Inside a kiosk's frame a refrigeration set needs a floor. Datum: the left M5 thread in the front cross rail; x to the right, y to the rear.
- Two rails, 40 mm wide, run left to right at y = 0 and y = 423. M5 threads lie at x = 0 and 430 in both.
- Condensing unit, 24 kg: M8 bolts at x = 75 and 465, y = 38 and 388.
- Accumulator, 0.9 kg: one M8 stud at (-80, 360).
- Four line valves, up to 0.4 kg each, on pairs of M4 screws 18 mm apart in x, centred at (8, 140), (8, 290), (-60, 220) and (-105, 220).
- Posts begin at x = 498. Cables rise left of x = -200. Stay behind y = -30.
- The set is piped on the bench and goes in as one.
- Condensation, vibration; not visible. 300 a year.

Piping on the bench asks for one plate that carries the whole set. It is flat, 625 x 459 x 3 mm, laser-cut from galvanised sheet. Zinc is enough against condensation where nobody looks, and saves painting.

The plate needs no folded edges, because the heavy unit's bolts stand only 18 and 15 mm from the rails' edges. Half of its 24 kg is 118 N; at 18 mm that bends the plate by 2.1 N m. Over a foot's length of about 450 mm the stress is roughly 3 MPa, so even hard jolts in transport leave a wide margin.

It reaches 18 mm past each rail's middle line, and to x = 495, just short of the posts. On the left it ends at x = -130, past the accumulator and clear of the cables.

All holes come from the same laser cut: 5.5 mm for the rails, 9 mm for the unit and accumulator, 4.5 mm for the valves.

CAD program (OpenSCAD, mm):

```openscad
// Machine shelf. The brief's datum lies at x = -100, y = 500 here; z = 0 is the underside, on the rails.

$fn = 96;

// clearance holes by thread
CLEAR_M4 = 4.5;
CLEAR_M5 = 5.5;
CLEAR_M8 = 9;

POST_Y = [123, 923];
RAIL_HOLES = [-330, -100, 100, 330];  // M5 in the top and front of each cross rail
SHELF_RAIL_Y = 500;
COOLING_X = 170;
COOLING_Y = 713;
// middles of two line valves, and each valve's two screws from there
COOLING_VALVES = [[-92, 640], [-92, 790]];
VALVE_FEET = [[-9, 0], [9, 0]];
// the accumulator's stud, and the middles of the other two line valves
ACCUMULATOR = [-180, 860];
SUCTION_VALVES = [[-160, 720], [-205, 720]];
COOLING_HX = 350;  // between the mounting holes across the air
COOLING_HY = 390;  // between the mounting holes along the air
THICKNESS = 3;

function corners(w, h, u = 0, v = 0) =
    [for (a = [-1, 1], b = [-1, 1]) [u + a * w / 2, v + b * h / 2]];

// A rounded rectangle, by its edges.
module field(u0, u1, v0, v1, r) {
    translate([u0 + r, v0 + r])
        offset(r = r)
            square([u1 - u0 - 2 * r, v1 - v0 - 2 * r]);
}

module discs(d, points) {
    for (p = points)
        translate(p)
            circle(d = d);
}

SHELF_SCREWS = [for (x = [RAIL_HOLES[1], RAIL_HOLES[3]], y = [SHELF_RAIL_Y, POST_Y[1]]) [x, y]];
COOLING_BOLTS = corners(COOLING_HY, COOLING_HX, COOLING_X, COOLING_Y);
VALVE_SCREWS = [for (valve = concat(COOLING_VALVES, SUCTION_VALVES), foot = VALVE_FEET) valve + foot];

module shelf() {
    linear_extrude(height = THICKNESS)
        difference() {
            field(-230, 395, SHELF_RAIL_Y - 18, POST_Y[1] + 18, 5);
            discs(CLEAR_M5, SHELF_SCREWS);
            discs(CLEAR_M8, concat(COOLING_BOLTS, [ACCUMULATOR]));
            discs(CLEAR_M4, VALVE_SCREWS);
        }
}

shelf();
```
